This is the base of a pneumatic bench press. It carries the die and takes the pressing force. Measure from the middle of its table.

Four columns stand on the table, 205 mm to either side and 120 mm to front and rear. Each has a shoulder 40 mm across. Below the shoulder is a spigot, 31.96 mm across and 7 mm long, with an M16 thread up its axis. At most 35 kN presses down in the middle, and the columns carry it up again.

Dies are up to 320 mm wide and 180 mm deep, held by T-bolts for ISO 299 slots, size 10. Slugs up to 50 mm across must fall through into an opening in the bench. The bench space is 650 x 400 mm, and the shop is damp. The base is lifted alone during assembly, and some customers bolt it down from under the bench. We build 300 presses a year.

The base bends between columns 410 mm apart, so it is one S355 plate, milled, and ground on both faces. At 470 x 300 mm it leaves 10 mm outside each column's shoulder. It is 35 mm thick. As a beam with 35 kN in the middle, it sees 35,000 x 410 / 4 / (244 x 35² / 6) = 72 N/mm2 across the slug hole.

That hole is 56 mm, 6 more than the largest slug. Four T-slots, 18 mm deep, open at the plate's ends so that bolts slide in. Beyond a 320 mm die, 75 mm of slot is left at each end for clamps.

The column seats are 8 mm deep, 1 more than the spigots, so the shoulders bear on the table. M16 screws come from below, with their heads sunk so that the base lies flat. Two M12 threads, 446 mm apart, take lifting eyes or bench bolts. Paint keeps off rust, but the table stays bare, so dies lie on ground steel. Bare steel rusts in a damp shop, so the table and its slots must be kept oiled.

CAD program (CadQuery, mm):

```python
"""Base. z = 0 is the underside; the table, from which the brief measures, lies at z = 35."""

import cadquery as cq

M12_D = 12  # major diameter
M16_CLEAR = 17.5  # clearance drill
FINE_EDGE = 0.5
PLATE_L, PLATE_W, PLATE_CORNER, PLATE_EDGE = 470, 300, 7, 1
BASE_T = 35
COLUMN_INSET = 30
COLUMNS = [(sx * (PLATE_L / 2 - COLUMN_INSET), sy * (PLATE_W / 2 - COLUMN_INSET)) for sy in (-1, 1) for sx in (-1, 1)]
COLUMN_SEAT_D = 32
COLUMN_SEAT_DEEP = 8
FOOT_SINK_D, FOOT_SINK = 26, 17  # for the screws under the base
SLOT_Y, SLOT_END = 44, 60
SLOT_THROAT, SLOT_HEAD_W, SLOT_HEAD_H, SLOT_FLOOR = 10, 17, 8, 18  # ISO 299 T-slot 10
SLUG_HOLE_D, SLUG_HOLE_EDGE = 56, 2
EYE_X = 223  # M12 holes for bolts from the bench, and for eyes that lift the base alone; the whole press is slung under its top plate


def plate_blank(thickness):
    return (
        cq.Workplane("XY")
        .box(PLATE_L, PLATE_W, thickness, centered=(True, True, False))
        .edges("|Z")
        .fillet(PLATE_CORNER)
        .faces("|Z")
        .edges()
        .chamfer(PLATE_EDGE)
    )


slot_centres = PLATE_L / 2 - SLOT_END
slots = [(sx * (SLOT_END + SLOT_THROAT / 2 + slot_centres / 2), sy * SLOT_Y) for sx in (-1, 1) for sy in (-1, 1)]
top = cq.Workplane("XY", origin=(0, 0, BASE_T))

base = (
    plate_blank(BASE_T)
    .copyWorkplane(top)
    .cskHole(SLUG_HOLE_D, SLUG_HOLE_D + 2 * SLUG_HOLE_EDGE, 90)
)

for width, height in ((SLOT_THROAT, SLOT_FLOOR), (SLOT_HEAD_W, SLOT_HEAD_H)):  # ISO 299 T-slot 10, open to the ends
    slot = (
        cq.Workplane("XY", origin=(0, 0, BASE_T - SLOT_FLOOR))
        .pushPoints(slots)
        .slot2D(slot_centres + width, width)
        .extrude(height)
    )
    base = base.cut(slot)

base = (
    base.copyWorkplane(top)
    .pushPoints(COLUMNS)
    .cboreHole(M16_CLEAR, COLUMN_SEAT_D, COLUMN_SEAT_DEEP)
    .faces(">Z")
    .edges("%CIRCLE")
    .filter(lambda e: abs(e.radius() - COLUMN_SEAT_D / 2) < 1e-4)
    .chamfer(FINE_EDGE)
)

foot_sinks = cq.Workplane("XY").pushPoints(COLUMNS).circle(FOOT_SINK_D / 2).extrude(FOOT_SINK)
base = base.cut(foot_sinks)

base = base.copyWorkplane(top).pushPoints([(-EYE_X, 0), (EYE_X, 0)]).hole(M12_D)

result = base
```
